Every driven joint of a prosthetic hand has a worm and a wheel held in a fork. Design the wheel. Datum: the joint's axis.

- Worm: hardened steel, single start, right-hand, lead 1.571 mm, 6 mm long, pitch Ø5, outside Ø5.6, core Ø3.8, flanks at 25°. Its axis crosses the joint's at right angles, 7.5 mm away. One joint turn takes 20 worm turns.
- The worm works from -70° to +33°, measured from the direction opposite the wheel's seat.
- Seat: a slot 5.05 mm wide in an aluminium fork, with a flat floor 7.7 mm long, 3.5 mm from the axis.
- A bronze bush Ø5.02 is pressed through fork and wheel.
- Load: 3.6 N m standing still, 1.2 N m while moving; about 500 grips a day, in grease.
- Quantity: 720 a year.

At 3.6 N m the flanks carry 3600/5 = 720 N, perhaps on one small tooth. That rules out bronze and calls for hardened 42CrMo4.

The worm uses little more than a quarter turn, so I cut only ten gaps, which run about 30° past its travel at both ends. The rest of the circle has a flat that lies on the fork's floor. It takes the torque with about 170 MPa at the floor's edge, which a strong aluminium bears.

A throat lets the flanks wrap the worm and bear along a line. The gaps curve with the worm and run out before the 5 mm wheel's faces, so a thin rim joins the teeth at both ends and stiffens them. They fit a worm 0.1 mm larger in radius, which keeps the tooth ends free. Blank and throat are turned, flat and gaps milled; after hardening, bore and flat are ground.

The model, in FreeCAD:

```python
"""Worm wheel. A throated sector of hardened steel: its flanks wrap the worm, and the rim joins its teeth at both ends. Its ground flat lies on the floor of the fork, which takes the torque."""

import math
import FreeCAD as App
import Part
from FreeCAD import Vector

MODULE, TEETH, PRESSURE_ANGLE, BACKLASH = 0.5, 20, 25, 0.02
WORM_PITCH_D = 5
WORM_ADDENDUM = 0.3
TIP_CLEARANCE = 0.1
LEAD = math.pi * MODULE
FLANK_SLOPE = math.tan(math.radians(PRESSURE_ANGLE))
WORM_D = WORM_PITCH_D + 2 * WORM_ADDENDUM
WHEEL_PITCH_R = MODULE * TEETH / 2
CENTRES = WHEEL_PITCH_R + WORM_PITCH_D / 2
WHEEL_R, WHEEL_W, WHEEL_FLAT, THROAT_R = 5.6, 5, 3.5, 2.5
WHEEL_GAPS = [(k + 0.5) * 360 / TEETH for k in range(-6, 4)]  # as far as any of the worms walks
CROWNING = 0.1  # the gaps fit a worm that much larger in radius, so that the ends of the teeth stay free
GAP_R = WORM_D / 2 + TIP_CLEARANCE + CROWNING
PIVOT_BUSH_D = 5
LEAD_IN = 0.3
SIDES = (Vector(0, 0, 1), Vector(0, 0, -1))


def polar(r, angle):
    return r * math.cos(math.radians(angle)), r * math.sin(math.radians(angle))


def lead_ins(d, width):
    """The chamfers at both mouths of a bore along Z."""
    return [Part.makeCone(d / 2 - LEAD_IN, d / 2 + 2 * LEAD_IN, 3 * LEAD_IN,
                          side * (width / 2 - 2 * LEAD_IN), side) for side in SIDES]


def gap_floor(z):
    """How far from the wheel's axis a gap's floor lies at that height: it curves round the worm."""
    return CENTRES + CROWNING - math.sqrt(GAP_R ** 2 - z ** 2)


def gap_flank(r, z, side):
    """The point at that radius and height up to which the worm's thread clears the gap on +X as it rolls by."""
    worm_r, reached = WORM_PITCH_D / 2 + CROWNING, []
    widest = math.degrees(math.acos(min(1, gap_floor(z) / r)))
    for roll in (widest * k / 200 for k in range(-200, 201)):
        x, y = polar(r, roll)
        inward = CENTRES + CROWNING - x
        thread_half = (LEAD / 2 + BACKLASH) / 2 - (math.hypot(inward, z) - worm_r) * FLANK_SLOPE
        advance = worm_r * math.atan2(z, inward) * MODULE / WORM_PITCH_D
        reached.append(roll + math.degrees((thread_half + side * advance - y) / WHEEL_PITCH_R))
    return Vector(*polar(r, side * max(reached)), z)


def spline(points):
    curve = Part.BSplineCurve()
    curve.interpolate(Points=points, Parameters=[float(k) for k in range(len(points))])
    return curve.toShape()


def wheel_gap():
    """A crescent that runs out before the wheel's faces."""
    sections = []
    for z in ((WHEEL_W / 2 - 0.1) * k / 6 for k in range(-6, 7)):
        radii = [gap_floor(z) + (WHEEL_R + 0.4 - gap_floor(z)) * (k / 7) ** 1.5 for k in range(8)]
        flanks = [[gap_flank(r, z, side) for r in radii] for side in (-1, 1)]
        sections.append(Part.Wire([
            Part.LineSegment(flanks[1][0], flanks[0][0]).toShape(),
            spline(flanks[0]),
            Part.LineSegment(flanks[0][-1], flanks[1][-1]).toShape(),
            spline(flanks[1][::-1]),
        ]))
    return Part.makeLoft(sections, True, False, False, 8)


gap, land = wheel_gap(), WHEEL_W / 2 - LEAD_IN
beyond = ((-WHEEL_FLAT, land), (1 - WHEEL_FLAT, land + 1), (-2 * WHEEL_R, land + 1))
profile = [Vector(x, -2 * WHEEL_R, z) for x, z in (*beyond, *((x, -z) for x, z in beyond[::-1]))]
flat = Part.Face(Part.makePolygon(profile + profile[:1])).extrude(Vector(0, 4 * WHEEL_R, 0))

axis = Vector(0, 0, 1)
wheel = Part.makeCylinder(WHEEL_R, WHEEL_W, Vector(0, 0, -WHEEL_W / 2)).rotated(Vector(), axis, 180)
wheel = wheel.cut(Part.makeTorus(WHEEL_PITCH_R + MODULE + THROAT_R, THROAT_R).rotated(Vector(), axis, 180))
wheel = wheel.cut(Part.makeCylinder(PIVOT_BUSH_D / 2, WHEEL_W + 2, Vector(0, 0, -WHEEL_W / 2 - 1)))
for cone in lead_ins(PIVOT_BUSH_D, WHEEL_W):
    wheel = wheel.cut(cone)
wheel = wheel.cut(flat)
for angle in WHEEL_GAPS:
    wheel = wheel.cut(gap.rotated(Vector(), axis, angle))

result = wheel
Part.show(result)
```
